- Sits under the nut of a floor stud that holds down a robot arm.
- Stud: M12. Nut: 18 mm across flats.
- The iron foot has an 18 mm hole, 16.5 mm deep, made for a larger stud, with a flat spot face 33 mm across round its mouth.
- The stud must stand near the middle of that hole, so that the arm cannot creep sideways when it swings.
- Tipping pulls each stud with up to 2.7 kN on top of the nut's preload.
- Indoors, with oil mist and grinding dust.
- Four per arm, 4,000 a year.

A plain washer would leave the M12 stud free to move 3 mm to each side in the 18 mm hole. This one is stepped: a 17.8 mm spigot, 10 mm long, drops into the hole, and a 13 mm bore takes the stud. That leaves 0.6 mm of play to each side in all.

Across its flats the nut is no wider than the hole, so its load has to pass outward through the collar. The collar is 4 mm thick and 28 mm across, and bears on a ring 5 mm wide round the hole. The tipping pull shears it with 2,700/(π × 17.8 × 4) = 12 MPa. The preload adds far more and must stay below 40 kN, which gives 179 MPa.

All its faces are round about one axis, so it is turned from C45 bar, then zinc-plated against rust. The spigot's end is chamfered to find the hole.

The model, in CadQuery:

```python
"""Anchor washer."""

import cadquery as cq

ANCHOR_WASHER = 4  # stepped: it centres the M12 stud in the foot's hole, which also takes M16
ANCHOR_WASHER_OUTSIDE, ANCHOR_WASHER_INSIDE = [(16.8, -10), (17.8, -9.5), (17.8, 0), (28, 0), (28, 3.5), (27, ANCHOR_WASHER)], [(13, -10), (13, ANCHOR_WASHER)]


def turned(profile):
    """A profile of (diameter, height) revolved about the Z axis."""
    half = [(diameter / 2, height) for diameter, height in profile]
    return cq.Workplane("XZ").polyline(half).close().revolve(360, (0, 0), (0, 1))


def lathe_profile(outside, inside):
    return [*outside, *inside[::-1]]


result = turned(lathe_profile(ANCHOR_WASHER_OUTSIDE, ANCHOR_WASHER_INSIDE))
```
